At a robot's elbow an aluminium casting is bolted to a steel reducer output with twelve M8 screws, class 12.9, on a 72 mm circle. The torque, 612 N m at its peak, has to pass by friction between the two faces, so the screws are tightened fully, to about 31 kN each.

The casting is A356, 18 mm thick at this place. Its machined seat for the heads runs from 28 to 100 mm in diameter. The screws are 35 mm long, and the output offers 16 mm of thread.

I need whatever goes between heads and casting so that the preload lasts. We build 300 robots a year.

A bare M8 head rests on about 69 mm² round its hole. At 31 kN that is 450 MPa, which A356 cannot bear; it would creep and the preload would fade.

One ring under all twelve heads solves this. It is 92 mm outside and 52 mm inside, so it fits the seat with 4 mm to spare outside. Less its 9 mm holes it covers about 3,760 mm², and the mean pressure falls to 12 × 31,000 / 3,760 = 99 MPa.

With the preload kept, friction carries 12 × 31 kN × 0.15 × 0.036 m = 2,000 N m, three times the peak.

S355 stands the pressure under the heads. At 5 mm the ring spreads the load and still leaves 35 − 5 − 18 = 12 mm of screw in the output. It is a flat laser-cut part with no machining, blackened against rust.

The model, in CadQuery:

```python
"""J3 clamp ring."""

import math
import cadquery as cq

CLEAR = {3: 3.4, 4: 4.5, 5: 5.5, 6: 6.6, 8: 9, 10: 11}  # ISO 273 medium


def polar(r, degrees):
    return r * math.cos(math.radians(degrees)), r * math.sin(math.radians(degrees))


def ring(d, count, start=0):
    return tuple(polar(d / 2, start + 360 * k / count) for k in range(count))


# RV-25N output screws
OUT_PCD, OUT_COUNT, OUT_SCREW = 72, 12, 8

CLAMP_RING_T, CLAMP_RING_W = 5, 20  # steel rings that spread the output screws' preload over the aluminium

result = (
    cq.Workplane("XY")
    .circle((OUT_PCD + CLAMP_RING_W) / 2)
    .circle((OUT_PCD - CLAMP_RING_W) / 2)
    .pushPoints(ring(OUT_PCD, OUT_COUNT, 90))
    .circle(CLEAR[OUT_SCREW] / 2)
    .extrude(CLAMP_RING_T)
)
```
